To hang a detector housing of about 60 kg on its machine, the fitters loop a narrow sling round a lifting point at each upper corner of its back. Please design that lifting point, ten a year.

It stands square on the housing's flat back, which is 8 mm steel plate with one M8 thread right through. The thread's axis is 40 mm below the top edge and 60 mm from the side edge. The sling is up to 15 mm wide and must not slip off the end. Count on 600 N across the axis for each point, which doubles the static share. It stays on the housing in use, so no screw head should stand out to catch cables or hands.

A sling wants a round neck with a shoulder, so the part is turned from C45 bar and zinc-plated. The neck is 34 mm in diameter and 18 mm long, enough for the 15 mm sling. A short cone then opens to a 55 mm head, which keeps the sling on. The whole is 45 mm long, and its outer rim is bevelled by 3 mm.

One M8 x 45 screw runs through the middle. Its head bears 8 mm below the end face and ends flush with it, leaving 37 mm of grip and 8 mm of thread in the back plate, all that the plate offers.

At worst the sling lies against the shoulder: 600 N x 18 mm = 10.8 N m. The neck's foot is 17 mm in radius, so the screw sees about 640 N, far less than its tightening force.

The part in CadQuery (millimetres):

```python
"""Trunnion."""

import cadquery as cq

CLEAR = {3: 3.4, 4: 4.5, 5: 5.5, 6: 6.6, 8: 9, 10: 11, 12: 13.5, 16: 17.5, 20: 22}  # ISO 273
SINK = {3: 6.5, 4: 7.5, 5: 9.5, 6: 11, 8: 14, 10: 18}  # counterbores
TRUNNION = (55, 45)

d, h = TRUNNION
profile = [(0, 0), (d - 21, 0), (d - 21, 18), (d, 22), (d, h - 3), (d - 6, h), (0, h)]

trunnion = (
    cq.Workplane("XZ")
    .polyline([(d / 2, z) for d, z in profile])
    .close()
    .revolve(360, (0, 0, 0), (0, 1, 0))
    .faces(">Z")
    .workplane(origin=(0, 0, h))
    .cboreHole(CLEAR[8], SINK[8], 8)
)

result = trunnion
```
